Gauges on a hydraulic valve stand need name tags that a fitter can read while adjusting valves.

- The stand's front is flat painted steel, 4 mm thick.
- Two tags sit under gauges. The gauge cases are 85 mm across and their centres 115 mm apart. Each tag's centre is 70 mm below its gauge's centre.
- The third tag sits on open plate.
- All three are the same blank; only the lettering differs.
- No hole may be made in the stand for them.
- They meet oil mist and wiping with rags, and carry no load.
- Six a year.

With no holes allowed, the tag is a plain plate that is glued on. It measures 65 × 20 mm. Under the gauges that leaves 50 mm between neighbouring tags and 17.5 mm between a tag and the gauge case above it, so each clearly belongs to its own gauge.

The blank is laser-cut from 2 mm DC01 sheet and painted light for the lettering. At 20 g it asks little of the glue, which has the whole back to hold. The corners are rounded to 3 mm so that a rag doesn't catch and peel them. Six a year justify no stamping tool, and the tags can be cut from offcuts of other sheet work.

The part in FreeCAD (millimetres):

```python
"""Stand tag."""

import FreeCAD as App
import Part
from FreeCAD import Vector


def span(size, centre=0):
    return centre - size / 2, centre + size / 2


LABEL_T = 2
STAND_TAG = (65, 20)


def block(xs, ys, zs, radius=0):
    """A block between limits, with its upright edges rounded."""
    height = zs[1] - zs[0]
    box = Part.makeBox(xs[1] - xs[0], ys[1] - ys[0], height, Vector(xs[0], ys[0], zs[0]))
    if not radius:
        return box
    upright = [
        e for e in box.Edges
        if abs(e.Vertexes[0].Z - e.Vertexes[-1].Z) > height / 2
    ]
    return box.makeFillet(radius, upright)


def label(width, height):
    return block(span(width), span(height), (0, LABEL_T), 3)


def make_stand_tag():
    return label(*STAND_TAG)


result = make_stand_tag()
Part.show(result)
```
